Where a hexacopter's rear left arm leaves the body shell, a gap has to be closed against rain and blended over. The arm is held elsewhere, so this part carries no flight load.
- Datum: body floor under the rotor centre, nose −x, port −y; mm.
- Arm: upright oval, 24 × 38, axis at z = 21, bearing 330° from +x. Seen outward it is set 2 to the right and rolled −3° about its axis.
- Shell: centre (2, 0), half-axes 216 × 147 at z = 0, plan exponent 2.3. At h = z/158 both shrink by √(1 − h^2.3) × (1 − 0.04h). Its hole clears the arm by 0.5.
- Stay below the battery shelf at z = 43.5 and above the belly's underside at z = −1.2.
- It goes on over the arm's outer end, and must come away when the arm is changed.
- 150 a year.

An oval collar that meets a double-curved skin at a slant, on an arm that is also rolled, is different at every point. At 150 a year I print it in PA12 powder and lacquer it.

The bore clears the arm by 0.15 mm all round and the back follows the skin at 0.1 mm. Both gaps are for sealant, which can be cut when the arm is changed. Printed PA12 holds only about ±0.3 mm, though, so the 24.3 mm width of the bore can come out at 24.0, which leaves nothing for lacquer. The bore is therefore masked when the part is lacquered, and rubbed out where needed until it slides freely on a piece of arm tube.

The outside flares like a trumpet. It stands 4.5 mm proud of the arm at the skin, so it covers the 0.5 mm gap with a broad land, then narrows to 1.1 mm at 6.5 mm out. The lip there is still about 1 mm thick, enough to handle.

A full flare would run past the shelf and the belly, so it is cut level at z = 43.2 and z = −1.

The model, in CadQuery:

```python
"""Rear left doubler."""

import math
import cadquery as cq

BOND = 0.1  # gap for sealant at the skin; the bore has half as much again
ROTORS = [(210, -1, 87), (270, 1, 87), (330, -1, 95), (30, 1, 88), (90, -1, 93), (150, 1, 87)]
CANT = 3  # each arm is rolled so that thrust adds to its rotor's yaw torque
ARM_SHIFT = 2  # and set aside, which brings the canted hub back onto the hexagon
BODY_X = ARM_SHIFT  # shell and legs are centred on the side arms
BODY_A, BODY_B, BODY_H = 216, 147, 158
FULLNESS, LEAN = 2.3, 0.04
WALL = 1.5
BAY_H = 42  # from the belly plate to the deck
SHELF = BAY_H + WALL
ARM_Z = BAY_H / 2
ARM_W = 24
ARM_H = 38
ARM_OUT = 352
CLAMP_IN = 94
DOUBLER = [(-4, 7), (0, 4.5), (1.5, 2.6), (3.5, 1.5), (6.5, 1.1)]  # distance from the skin, flare round the arm


def oval(x, grow=0):
    """The arm's section, upright in its sketch."""
    return cq.Workplane("YZ").workplane(offset=x).slot2D(ARM_H + 2 * grow, ARM_W + 2 * grow, 90)


def oval_bar(grow, x0, x1):
    return oval(x0, grow).extrude(x1 - x0)


def arm_seat(bearing, hand):
    """An arm's own frame in the body: x runs out along its axis."""
    return (
        cq.Location((0, 0, 0), (0, 0, 1), bearing)
        * cq.Location((0, hand * ARM_SHIFT, ARM_Z))
        * cq.Location((0, 0, 0), (1, 0, 0), hand * CANT)
    )


def girth(height):
    """The dome's width at a share of its height, as a share of its width at the floor."""
    return math.sqrt(1 - min(max(height, 0), 1) ** FULLNESS) * (1 - LEAN * height)


def plan(a, b, z):
    spokes = [(math.cos(k * math.pi / 12), math.sin(k * math.pi / 12)) for k in range(24)]
    reach = [(abs(c) ** FULLNESS + abs(s) ** FULLNESS) ** (-1 / FULLNESS) for c, s in spokes]
    points = [cq.Vector(BODY_X + a * r * c, b * r * s, z) for r, (c, s) in zip(reach, spokes)]
    return cq.Wire.assembleEdges([cq.Edge.makeSpline(points, periodic=True, parameters=list(range(25)))])


def dome(grow=0, below=0):
    """The body's skin, grown outward, and carried on below the floor."""
    heights = [-below / BODY_H] + [math.sin(math.radians(a)) for a in (8, 16, 24, 32, 40, 48, 56, 64, 72, 80, 87)]
    return cq.Solid.makeLoft(
        [plan((BODY_A + grow) * girth(h), (BODY_B + grow) * girth(h), (BODY_H + grow) * h) for h in heights]
    )


def skin(start, way, grow=0):
    """Where a ray from inside leaves the skin."""
    near, far = 0, 2 * BODY_A
    for _ in range(40):
        p = start + way * ((near + far) / 2)
        r = (abs((p.x - BODY_X) / (BODY_A + grow)) ** FULLNESS + abs(p.y / (BODY_B + grow)) ** FULLNESS) ** (1 / FULLNESS)
        near, far = ((near + far) / 2, far) if r < girth(p.z / (BODY_H + grow)) else (near, (near + far) / 2)
    return p


def root_doubler(index):
    """The blend between an arm and the shell, in the body's frame."""
    bearing, hand, _ = ROTORS[index]
    seat = arm_seat(bearing, hand)

    def place(x, y, z):
        return cq.Vector(*(seat * cq.Location((x, y, z))).toTuple()[0])

    out = place(1, 0, 0) - place(0, 0, 0)

    def reach(y, z):
        return skin(place(0, y, z), out).dot(out)

    across = (reach(ARM_W / 2, 0) - reach(-ARM_W / 2, 0)) / ARM_W
    upward = (reach(0, ARM_H / 2) - reach(0, -ARM_H / 2)) / ARM_H
    lean = cq.Matrix([[1, across, upward, reach(0, 0)], [0, 1, 0, 0], [0, 0, 1, 0]])
    flared = cq.Solid.makeLoft([oval(x, flare).val().transformGeometry(lean) for x, flare in DOUBLER])
    slab = cq.Workplane("XY", origin=(0, 0, -1)).box(
        2 * ARM_OUT, 2 * ARM_OUT, SHELF + 0.7, centered=(True, True, False)
    )
    return (
        cq.Workplane(obj=flared.moved(seat))
        .cut(cq.Workplane(obj=dome(BOND, 10)))
        .cut(cq.Workplane(obj=oval_bar(1.5 * BOND, CLAMP_IN, ARM_OUT).val().moved(seat)))
        .intersect(slab)
    )


result = root_doubler(2)
```
